Two contactors, two fuse blocks and a diode module in a robot's base must face outward, to be reached from the side. This part carries them on a steel web. From the robot's centre at ground level, x to the rear and z up, the web has four M5 threads at x = 186 and 212, z = 146 and 180. The units have feet 3 thick for two M4 x 8 screws in a level row: contactors 66 apart, centred on (258, 124) and (258, 174); diode 78 apart on (258, 217); fuse blocks 112 apart on (244, 253) and (244, 287), with feet 124 long. Together they weigh 0.8 kg. A wheel housing ends at x = 174, the floor is at z = 82, and the hood comes down to z = 309 at x = 308. The yearly need is 400.

All five units stand in one plane, so a flat plate does the job without a bend. I choose 6.35 mm aluminium 5052, laser cut, then drilled and tapped in a jig. That thickness holds the M4 screws by 5 mm of thread, one and a quarter diameters, so units can be changed from the front with no nuts behind.

The outline runs from x = 177 to 308 and from z = 98 to 304. It clears the wheel housing by 3 and the hood by 5 at the worst corner, and it backs the full length of the fuse blocks' feet.

The web's threads lie close together near one edge, so most of the plate overhangs them. With 0.8 kg on it that is a light load, and the stiff plate needs no second support. Four 5.5 holes take its own screws.

The part in build123d (millimetres):

```python
"""Power plate. It lies flat: x to the rear, y up."""

from build123d import *

PLATE = 6.35
CLEAR = {3: 3.4, 4: 4.5, 5: 5.5, 6: 6.6, 8: 9, 10: 11}
WEB_TOWER = 174
PLATE_SCREW_X, PLATE_SCREW_Z = (186, 212), (146, 180)  # the web's threads, for this plate's own screws
PLATE_FROM, POWER_PLATE_TO, POWER_PLATE_Z = WEB_TOWER + 3, 308, (98, 304)
FUSES_AT, DIODE_AT, CONTACTORS_AT = ((244, 287), (244, 253)), (258, 217), ((258, 124), (258, 174))
CONTACTOR_HOLES = 66
FUSE_HOLES = 112
DIODE_HOLES = 78
BOTH = (1, -1)


def grid(dx, dy, x=0, y=0):
    """The corners of a rectangle about x, y; two points if one side is 0."""
    return list(dict.fromkeys((x + i * dx / 2, y + j * dy / 2) for i in BOTH for j in BOTH))


POWER_SCREW_POINTS = [p for pitch, places in ((CONTACTOR_HOLES, CONTACTORS_AT), (FUSE_HOLES, FUSES_AT), (DIODE_HOLES, [DIODE_AT])) for at in places for p in grid(pitch, 0, *at)]
POWER_PLATE_SCREWS = [(x, z) for x in PLATE_SCREW_X for z in PLATE_SCREW_Z]


def holes(plane, points, d, depth):
    """Holes into the part being built, from the plane inward."""
    with Locations(*(plane.location * Pos(*p) for p in points)):
        Hole(d / 2, depth)


def level(z):
    return Plane.XY.offset(z)


low, high = POWER_PLATE_Z
with BuildPart() as plate:
    with BuildSketch():
        with Locations((PLATE_FROM, low)):
            RectangleRounded(POWER_PLATE_TO - PLATE_FROM, high - low, 6, align=(Align.MIN, Align.MIN))
    extrude(amount=PLATE)
    holes(level(PLATE), POWER_PLATE_SCREWS, CLEAR[5], PLATE)
    holes(level(PLATE), POWER_SCREW_POINTS, 4, PLATE)

result = plate.part
```
